A hand-turned clamp screw presses a sliding jaw against a brittle nozzle plate with up to 2.9 kN, and this ring takes the thrust between the turning screw and the jaw, which does not turn. From the screw's shoulder, whose flat face is 18 mm across but loses 29 mm² to the thread groove that runs out through it, a tip of 11.9 mm diameter runs on for 20.2 mm through a 12 mm bore in the jaw, where the wall is 16 mm thick; a washer on the tip's end draws the jaw back and needs 0.2 mm of end play. At full opening the ring must meet the fixed nut's rim, 30 mm across, around the 20 mm screw thread and so end the travel; the screw's axis lies 16 mm above the carriage bed, the dust is abrasive, and 30 rings are needed a year.

The ring has to carry 2.9 kN while steel turns against it in abrasive dust. I make it of bronze CuSn12, which runs on steel without seizing and is cheaper to replace than the screw or the jaw. It is turned and parted off the bar, and its back is then faced.

The tip's length sets the thickness: 20.2 less the 16 mm wall and 0.2 of play leaves 4 mm. The 12 mm bore runs 0.1 larger than the tip, so the ring can float and turn with either neighbour.

The outside is 23 mm. That reaches 1.5 mm past the screw thread all round, so the ring lands on the nut's rim when the jaw is fully open. The narrower contact is at the screw's shoulder, between the 12.6 mm mouth of the bore and 18 mm: 130 mm², less the 29 mm² that the thread groove takes, leaves 101 mm², and 2900 N on that is 29 MPa. All edges have 0.3 mm chamfers.

The model, in build123d:

```python
"""Thrust washer."""

from functools import cache
from build123d import *

THRUST_D, THRUST_T = 23, 4
TIP_D = 12


def outline(points, plane=Plane.XY):
    """A closed outline; a third number rounds that corner."""
    with BuildSketch(plane) as shape:
        Polygon(*[p[:2] for p in points], align=None)
        for u, v, radius in [p for p in points if len(p) == 3]:
            fillet(shape.vertices().sort_by_distance((u, v, 0))[0], radius)
    return shape.sketch


def turn(profile, mode=Mode.ADD):
    """Revolves corners (diameter, z) about Z."""
    revolve(outline([(p[0] / 2, *p[1:]) for p in profile], Plane.XZ), Axis.Z, mode=mode)


def chamfered(d, start, end, edge):
    """Corners of a cylinder with both ends chamfered; a negative edge widens the mouths of a bore."""
    corners = [(d - 2 * edge, start), (d, start + abs(edge)), (d, end - abs(edge)), (d - 2 * edge, end)]
    return corners if edge else corners[1:3]


def tube(bore, outside, length, edge=0.0, z=0.0, lead=0.0):
    """A ring on Z with its outer edges broken, and lead-ins to its bore."""
    turn([*chamfered(outside, z, z + length, edge), *reversed(chamfered(bore, z, z + length, -lead))])


@cache
def make_thrust_washer():
    with BuildPart() as piece:
        tube(TIP_D, THRUST_D, THRUST_T, 0.3, lead=0.3)
    return piece.part


result = make_thrust_washer()
```
